- Job: the middle stretch of the flat load deck of a 20 t rail cart. Datum: the plate's centre, x across the track, y along it.
- Below it: cross webs 19 mm thick at y = −800, −400, 0, 400 and 800 between the beams; ribs in line with them outboard, but none at y = 400; a lengthwise plate at x = 0; beam flanges 280 mm wide at x = ±743; side plates with outer faces at x = ±1,100.
- The neighbouring deck plates start at y = ±801 and share the outermost cross webs. From x = −365 to 489 the front neighbour is a lift-out hatch, whose edge lies at y = −803.
- Load: 20 t on 1.5 m by 1.0 m, which is 131 kPa.
- Two M20 swivel hoist rings screw in at (±1,030, −740). Each lifts 12.3 kN, or 24.5 kN if only two of the cart's four rings carry. Nothing may stand proud when they are out.
- People handle loads on it. Dusty steel works. 60 a year.

The plate has to span 381 mm between cross webs and hold two M20 threads. I cut it from 19.05 mm S355 by laser. As a simply supported strip it sees 0.131 × 381² / 8 over a modulus of 60.5 mm³/mm, or 39 MPa. Bending alone would let 12.7 mm through at about 88 MPa. The hoist rings decide: 19 mm gives nearly one diameter of M20 thread, 12.7 mm only 0.64.

The length is 1,598 mm, so a 2 mm root gap stays at each seam and both edges land on a cross web that backs the weld. With square edges it couldn't: no weld from above gets to the bottom of a gap 2 mm wide and 19 mm deep. So the seam edges are bevelled by 30° from the top down to a 2 mm land, which takes 9.8 mm off the top of each. I ask the designer of the neighbouring deck plates for the same bevel on their seam edges; together they make a V of 60°, 21.7 mm wide at the top. Along the hatch, from x = −365 to 489, the front edge is not welded to a neighbour and stays square. The width is the full 2,200 mm, flush with the side plates. Apart from the welded seams, the upper edges and the mouths of the two holes are broken by 0.5 mm, because hands and slings meet them. The lower edges stay square for welding.

The model, in CadQuery:

```python
"""Middle deck, with its underside on z = 0.

CROSS_Y, SEAM_Y and SLING_Y count from the cart's middle, which lies at y = 400 on this plate.
"""

import math

import cadquery as cq

MEDIUM = 19.05
EDGE_BREAK = 0.5  # on the plates whose cut edges a hand meets
DECK_W = 2200
CROSS_PITCH = 400
CROSS_Y = [k * CROSS_PITCH for k in range(-3, 4)]
SEAM_Y, ROOT_GAP = (CROSS_Y[0], CROSS_Y[4]), 2  # the deck's three plates meet over cross beams
BEVEL, LAND = 30, 2  # of the welded seam edges: degrees off upright, and the height that stays square at the bottom
HATCH_X = (-365, 489)  # between these the front edge faces the hatch and is not welded to a neighbour
SLING_X, SLING_Y, SLING_D = 1030, 1140, 20  # four threads in the deck for swivel hoist rings

MIDDLE_DECK_Y = sum(SEAM_Y) / 2
length = SEAM_Y[1] - SEAM_Y[0] - ROOT_GAP
sling_y = -SLING_Y - MIDDLE_DECK_Y

deck = (
    cq.Workplane("XY")
    .box(DECK_W, length, MEDIUM, centered=(True, True, False))
    .faces(">Z")
    .workplane(origin=(0, 0, MEDIUM))
    .pushPoints([(SLING_X, sling_y), (-SLING_X, sling_y)])
    .hole(SLING_D)
    .faces(">Z")
    .edges()
    .chamfer(EDGE_BREAK)
)

# The rear seam, then the front one on either side of the hatch; the cuts run out past the plate's sides
lean = MEDIUM * math.tan(math.radians(BEVEL))
for side, first, last in ((1, -DECK_W, DECK_W), (-1, -DECK_W, HATCH_X[0]), (-1, HATCH_X[1], DECK_W)):
    bevel = (
        cq.Workplane("YZ")
        .workplane(offset=first)
        .polyline([
            (side * length / 2, LAND),
            (side * (length / 2 - lean), LAND + MEDIUM),
            (side * (length / 2 + MEDIUM), LAND + MEDIUM),
            (side * (length / 2 + MEDIUM), LAND),
        ])
        .close()
        .extrude(last - first)
    )
    deck = deck.cut(bevel)

result = deck
```
